- Underside of a 585 g drone: closes the electronics bay, cools a 2 W video module and carries the feet.
- 100,000 a year; dry outdoor use, landing on grass and grit.
- Datum: x from the centre plane, y aft, z up from the ground.
- Frame above: rim at z 10.3, x ±21.3, y −51.0 to 91.6. Bosses 4.2 mm wide with 1.6 mm pilots end at (0, −45.6, 18), (±16.3, 8, 14) and (0, 84.5, 18).
- Video board, 35 x 34 mm, 11 g: centre (0, 31), underside z 9.8, 2.0 mm holes at (−12, 44) and (12, 18).
- Heat spreader below it, 31 x 33 x 0.8 mm: underside z 6.9, with 4.0 mm holes on the same centres.
- Four rubber feet, 8 mm wide and 2 mm high, at (±9, −35) and (±9, 70).
- Motor leads enter through both sides at y 51 to 68.5.
- One foot may take the whole weight, 5.7 N.

This is a shallow tray with towers, posts and ribs on its floor, so I mould it in PC-ABS with a 1.4 mm wall. Its underside lies at z 4, and the seats for the feet stand down to z 2, so the rubber meets the ground and the slots stay clear of it.

Twenty slots of 1.6 x 9 mm let air through. Two of their four rows lie under the heat spreader, which rests on three 1 mm ribs, 1.5 mm above the floor, so air can pass beneath it.

Four towers rise to the frame's bosses and take 2 mm screws from below, with their heads sunk. The front three are tied to the wall by webs. Two posts carry the video board and pass through the spreader's holes, which also keeps the spreader in place. Tongues 1 mm thick stand 1.5 mm above the rim and centre the tray in the frame. The side walls are cut down where the motor leads come in.

The model, in FreeCAD:

```python
"""Belly cover."""

import FreeCAD as App
import Part
from FreeCAD import Vector
from math import atan2, cos, degrees, radians, tan

WALL = 1.4
RIB = 1.0
DRAFT, DEEP_DRAFT = 1.0, 0.6
COVE = WALL / 2
ROOT = 0.4
SHELL_SCREW = dict(clear=2.3, bore=4.2, tower=6.6)
SMALL_SCREW = dict(pilot=1.35, depth=4.6, boss=3.6)
BELLY_Z = 4.0
BELLY_SEAM_Z = 10.3
SEAM_Z = 38.5
FLANK_X = 21.0
FRAME_FRONT_Y = -50.7
FRAME_FRONT_PLAN = [(19.3, FRAME_FRONT_Y), (FLANK_X, -45)]
BELLY_PLAN, BELLY_BEVEL, BELLY_BEVEL_Z = [*FRAME_FRONT_PLAN, (FLANK_X, 81.2), (19.3, 82), (19.3, 85.4), (15.4, 89.4), (0, 91.3)], 2.0, 6.5
BAY_X = FLANK_X - WALL
BAY_REAR_Y = 56.5
REAR_LEAD_WAY = (51.0, 68.5)
BELLY_SCREWS = [(0, -45.6, 18.0), (-16.3, 8, 14.0), (16.3, 8, 14.0), (0, 84.5, 18.0)]
FEET, FOOT_D, FOOT_HIGH = [(x, y) for x in (-9, 9) for y in (-35, 70)], 8, 2.0
VENT_PITCH, VENT_ROWS_Y, VENT_WIDE, VENT_LONG = 4.0, (-18, -6, 23, 38), 1.6, 9
VIDEO_Y = 31.0
VIDEO_Z = 9.8
VIDEO_SCREWS = [(-12, 44), (12, 18)]
SPREADER_Z = 6.9


def slope(angle):
    return tan(radians(angle))


def flipped(plan, side):
    return [(side * c[0], *c[1:]) for c in plan]


def both_sides(half):
    return [*half, *(c for c in flipped(half, -1)[::-1] if c[0])]


def oblong(x0, x1, y0, y1, radius=0):
    return [(x0, y0, radius), (x1, y0, radius), (x1, y1, radius), (x0, y1, radius)]


def centred(x, y, wide, long, radius=0):
    return oblong(x - wide / 2, x + wide / 2, y - long / 2, y + long / 2, radius)


def corners_of(plan):
    """Each corner with its radius, the ways in and out, and the angle by which the outline turns there, counter-clockwise."""
    if sum(a[0] * b[1] - a[1] * b[0] for a, b in zip(plan, plan[1:] + plan[:1])) < 0:
        plan = plan[::-1]
    for before, here, after in zip(plan[-1:] + plan[:-1], plan, plan[1:] + plan[:1]):
        at = Vector(here[0], here[1], 0)
        into = (at - Vector(before[0], before[1], 0)).normalize()
        out = (Vector(after[0], after[1], 0) - at).normalize()
        yield at, here[2] if len(here) > 2 else 0, into, out, atan2(into.cross(out).z, into.dot(out))


def inset(plan, by):
    moved = []
    for at, _, into, out, turn in corners_of(plan):
        at = at + Vector(-into.y - out.y, into.x + out.x, 0) * (by / (1 + cos(turn)))
        moved.append((at.x, at.y))
    return moved


def outline(plan, z=0):
    """The face inside a plan, at height z."""
    bends = []
    for at, radius, into, out, turn in corners_of(plan):
        at, reach, middle = at + Vector(0, 0, z), radius * tan(abs(turn) / 2), None
        if radius:
            middle = at + (out - into).normalize() * (radius / cos(turn / 2) - radius)
        bends.append((at - into * reach, middle, at + out * reach))
    edges = []
    for (start, middle, end), after in zip(bends, bends[1:] + bends[:1]):
        if middle is not None:
            edges.append(Part.Arc(start, middle, end).toShape())
        edges.append(Part.LineSegment(end, after[0]).toShape())
    return Part.Face(Part.Wire(edges))


def pad(plan, z0, z1, draft=DRAFT):
    """A block that has the plan at z0 and is drafted from there to z1."""
    start = [Vector(x, y, z0) for x, y in inset(plan, 0)]
    end = [Vector(x, y, z1) for x, y in inset(plan, abs(z1 - z0) * slope(draft))]
    loops = [start[::-1], end]
    for a, b, c, d in zip(start, start[1:] + start[:1], end[1:] + end[:1], end):
        loops.append([a, b, c, d])
    faces = [Part.Face(Part.makePolygon(loop + loop[:1])) for loop in loops]
    return Part.Solid(Part.Shell(faces))


def bevelled(plan, z0, z1, z2, bevel):
    """A drafted block from z0 to z1, bevelled from there to z2."""
    block = pad(plan, z0, z1, DEEP_DRAFT)
    tip = pad(inset(plan, abs(z1 - z0) * slope(DEEP_DRAFT)), z1, z2, degrees(atan2(bevel, abs(z2 - z1))))
    return block.fuse(tip).removeSplitter()


def post(x, y, d, z0, z1, draft=0):
    end = d - 2 * abs(z1 - z0) * slope(draft)
    base, way = Vector(x, y, z0), Vector(0, 0, z1 - z0)
    if draft:
        return Part.makeCone(d / 2, end / 2, abs(z1 - z0), base, way)
    return Part.makeCylinder(d / 2, abs(z1 - z0), base, way)


def standing(x, y, d, tip, floor, draft=DEEP_DRAFT):
    """A post on a level floor, with a radius at its root."""
    foot, under = d / 2 + abs(tip - floor) * slope(draft), floor - 0.1
    section = [(0, tip), (d / 2, tip), (foot, floor, ROOT), (foot + ROOT + 0.05, floor), (foot + ROOT + 0.05, under), (0, under)]
    face = outline(section).rotated(Vector(0, 0, 0), Vector(1, 0, 0), 90)
    turned = face.revolve(Vector(0, 0, 0), Vector(0, 0, 1), 360)
    return turned.rotated(Vector(0, 0, 0), Vector(0, 0, 1), 53).translated(Vector(x, y, 0))


def pilot_hole(screw, x, y, tip, way):
    return post(x, y, screw["pilot"], tip - 0.1 * way, tip + screw["depth"] * way, DEEP_DRAFT)


def screw_seat(screw, x, y, mouth, seat, through):
    """A counterbore from the mouth to where the head bears, and the clearance hole beyond."""
    return [post(x, y, screw["bore"], seat, mouth, -DEEP_DRAFT), post(x, y, screw["clear"], seat, through)]


def at_rim(plan, z=SEAM_Z):
    """A plan of the middle frame as it lies at the lower rim."""
    return inset(plan, (BELLY_SEAM_Z - z) * slope(DEEP_DRAFT))


def make_belly_cover():
    plan, floor, foot_z = at_rim(both_sides(BELLY_PLAN)), BELLY_Z + WALL, FOOT_HIGH

    room = bevelled(inset(plan, WALL), BELLY_SEAM_Z, BELLY_BEVEL_Z + 0.5, floor, BELLY_BEVEL - 0.7)
    # the level edges below the rim, and the upright ones at the two front corners
    creases = [
        e for e in room.Edges
        if e.CenterOfMass.z < BELLY_SEAM_Z - 0.1
        and e.CenterOfMass.y < BELLY_PLAN[2][1] - 5
        and (e.BoundBox.ZLength < 0.1 or e.CenterOfMass.y < -47)
    ]
    room = room.makeFillet(COVE, creases)
    room = room.fuse([post(x, y, FOOT_D - 0.6, foot_z + WALL, floor + 0.1, -30) for x, y in FEET]).removeSplitter()
    room = room.makeFillet(COVE, [e for e in room.Edges if e.BoundBox.ZMax < foot_z + WALL + 0.01])

    belly = bevelled(plan, BELLY_SEAM_Z, BELLY_BEVEL_Z, BELLY_Z, BELLY_BEVEL)
    belly = belly.fuse([post(x, y, FOOT_D + 1, foot_z, BELLY_Z + 0.1, -30) for x, y in FEET]).removeSplitter()
    roots = [e for e in belly.Edges if isinstance(e.Curve, Part.Circle) and abs(e.CenterOfMass.z - BELLY_Z) < 0.01]
    belly = belly.makeFillet(COVE, roots)
    belly = belly.cut(room)

    for side in (1, -1):
        belly = belly.cut(pad(flipped(oblong(BAY_X - 2, FLANK_X + 1, *REAR_LEAD_WAY), side), BELLY_BEVEL_Z + 0.2, BELLY_SEAM_Z + 0.1, -DRAFT))
        for y in (-36, 40):  # tongues that locate it in the frame
            x = FLANK_X + 0.3 - WALL - 0.1
            belly = belly.fuse(pad(flipped(oblong(x - RIB, x, y - 3, y + 3), side), BELLY_SEAM_Z + 1.5, floor - 0.1, -DEEP_DRAFT))
            belly = belly.fuse(pad(flipped(oblong(x - 0.5, x + 0.6, y - 2.9, y + 2.9), side), BELLY_SEAM_Z, floor + 0.5, -DEEP_DRAFT))
            belly = belly.removeSplitter()

    for x, y, z in BELLY_SCREWS:
        belly = belly.fuse(standing(x, y, SHELL_SCREW["tower"], z, floor)).removeSplitter()
        if y < BAY_REAR_Y:  # a web ties the tower to the wall
            web = centred(x * 1.16, y, 2.4, 4.4) if x else centred(0, y - 3.1, 4.4, 2.3)
            belly = belly.fuse(pad(web, BELLY_SEAM_Z, floor - 0.05, -DEEP_DRAFT)).removeSplitter()
        for hole in screw_seat(SHELL_SCREW, x, y, BELLY_Z - 0.1, z - WALL, z + 0.1):
            belly = belly.cut(hole)

    for x, y in VIDEO_SCREWS:
        belly = belly.fuse(standing(x, y, SMALL_SCREW["boss"], VIDEO_Z, floor)).removeSplitter()
        belly = belly.cut(pilot_hole(SMALL_SCREW, x, y, VIDEO_Z, -1))

    for y in (VIDEO_Y - 14.8, VIDEO_Y - 0.5, VIDEO_Y + 14.8):
        belly = belly.fuse(pad(centred(0, y, 16, RIB), SPREADER_Z, floor - 0.1, -DRAFT)).removeSplitter()
        roots = [
            e for e in belly.Edges
            if abs(e.CenterOfMass.z - floor) < 0.01
            and abs(e.CenterOfMass.x) < 8.2
            and abs(e.CenterOfMass.y - y) < 0.7
        ]
        belly = belly.makeFillet(ROOT, roots)

    vents = [centred(k * VENT_PITCH, y, VENT_WIDE, VENT_LONG, 0.6) for k in range(-2, 3) for y in VENT_ROWS_Y]
    belly = belly.cut([outline(vent, BELLY_Z - 0.1).extrude(Vector(0, 0, WALL + 0.2)) for vent in vents])
    return belly.removeSplitter()


result = make_belly_cover()
Part.show(result)
```
